Three scraper blades turn at 187 rpm inside an ice cream freezer, and each needs a spring that presses it on the cylinder's wall with about 20 N. The spring spans two plates of the rotor, 5 mm thick and 70 mm apart between their middles. Each plate has a window 5.6 mm wide that reaches from 20 to 24 mm from the rotor's axis. When the blade touches the wall, its underside is about 31 mm from the axis, midway between the plates. The spring works in cold milk mix and comes out with the rotor for washing every day. With 200 freezers a year, 600 are needed.

A flat strip bent to a shallow roof does the job in one piece: its ends rest in the windows and its crown pushes under the blade. Nothing has to be screwed, and there are no coils to trap milk.

Hard 301 strip, 8 × 0.8 mm, is laser-cut and bent. As a beam on two supports it needs 20 × 70³ / (48 × 193,000 × 0.341) = 2.2 mm of deflection for 20 N, so its crown is bent that much further than it sits: when the spring is free, its top is 31 + 2.2 = 33.2 mm from the axis. A crown bent to only 0.35 mm above the blade's underside would press with only 20 × 0.35 / 2.2 = 3 N. The stress at the crown is 350 / 0.853 = 410 MPa, well within hard strip's range.

The ends narrow to tongues 5 mm wide that enter the windows. The shoulders behind them stand 62.5 mm apart when the spring is free and spread to about 64 mm under the blade, between plates with 65 mm of room, and keep the spring from sliding out lengthwise.

CAD program (build123d, mm):

```python
"""Blade spring, drawn free, as it is bent; the blade pushes its crown in by 2.2. x is the distance from the rotor's axis."""

import math
from functools import cache
from build123d import *

UP = (0, 0, 1)
BACK = (0, 1, 0)
RIGHT = (1, 0, 0)
BOTH = (-1, 1)
SPIDER_T = 5
SPIDER_STEP = 70
BLADE_ROOT = 31
BLADE_SPRING = (8, 0.8, 80, 4, 5)
BLADE_SPRING_SEAT = 20
BLADE_SPRING_BOW = 30
BLADE_SPRING_SET = 2.2  # the crown is bent so much further than it sits, and presses with 20 N
BLADE_SPRING_DRAW = 0.75  # each half is so much shorter when free than under the blade
CUT = Mode.SUBTRACT


def outline(corners):
    """A face through corners (u, v), or (u, v, radius) where they are rounded."""
    edges, ends = [], []
    for a, b, c in zip([corners[-1], *corners], corners, [*corners[1:], corners[0]]):
        p = Vector(*b[:2])
        if len(b) < 3 or not b[2]:
            ends.append((p, p))
            continue
        u, v = (Vector(*a[:2]) - p).normalized(), (Vector(*c[:2]) - p).normalized()
        half = math.acos(u.dot(v)) / 2
        ends.append((p + u * (b[2] / math.tan(half)), p + v * (b[2] / math.tan(half))))
        edges.append(Edge.make_three_point_arc(ends[-1][0], p + (u + v).normalized() * (b[2] / math.sin(half) - b[2]), ends[-1][1]))
    edges += [Edge.make_line(a[1], b[0]) for a, b in zip(ends, [*ends[1:], ends[0]]) if (a[1] - b[0]).length > 1e-6]
    return Face(Wire(edges))


def rounded(u0, u1, v0, v1, r=0, inset=0):
    r = max(r - inset, 0)
    return outline([(u0 + inset, v0 + inset, r), (u1 - inset, v0 + inset, r), (u1 - inset, v1 - inset, r), (u0 + inset, v1 - inset, r)])


def folded(line, t, r=None):
    """The section of a bent strip. line runs along one face and the metal lies to its left; a corner may name its inside radius."""
    ways = [(Vector(*b[:2]) - Vector(*a[:2])).normalized() for a, b in zip(line, line[1:])]
    near, far = [], []
    for p, a, b in zip(line, [ways[0], *ways], [*ways, ways[-1]]):
        turn, inner = a.cross(b).Z, p[2] if len(p) > 2 else r or t
        q = Vector(*p[:2]) + Vector(-a.Y - b.Y, a.X + b.X) * (t / (1 + a.dot(b)))
        radii = (0, 0) if abs(turn) < 1e-9 else (inner + t, inner) if turn > 0 else (inner, inner + t)
        near.append((*p[:2], radii[0]))
        far.append((q.X, q.Y, radii[1]))
    return outline(near + far[::-1])


def prism(faces, axis, start, end, mode=Mode.ADD):
    """Extrudes a section from start to end along "x" (drawn in y, z), "y" (drawn in x, z) or "z" (drawn in x, y)."""
    plane, way = {"x": (Plane.YZ.offset(start), RIGHT), "y": (Plane.XZ.offset(-start), BACK), "z": (Plane.XY.offset(start), UP)}[axis]
    extrude([plane * f for f in (faces if isinstance(faces, list) else [faces])], amount=end - start, dir=way, mode=mode)


def block(x0, x1, y0, y1, z0, z1, mode=Mode.ADD):
    prism(rounded(x0, x1, y0, y1), "z", z0, z1, mode)


@cache
def make_blade_spring():
    wide, t, long, r, tongue = BLADE_SPRING
    foot, crown = BLADE_SPRING_SEAT, BLADE_ROOT + BLADE_SPRING_SET - 0.43  # the rounded top lies 0.43 further out than this inner corner
    bow, end, shoulder = (z - BLADE_SPRING_DRAW for z in (BLADE_SPRING_BOW, long / 2, (SPIDER_STEP - SPIDER_T - 1) / 2))
    with BuildPart() as spring:  # its tongues lie in the windows of two spiders, its shoulders between them, and its crown presses under the blade
        prism(folded([(foot, end), (foot, bow), (crown, 0), (foot, -bow), (foot, -end)], t, r), "y", -wide / 2, wide / 2)
        for y in BOTH:
            for z in BOTH:
                block(0, crown, y * tongue / 2, y * wide, z * shoulder, z * long, CUT)
    return spring.part


result = make_blade_spring()
```
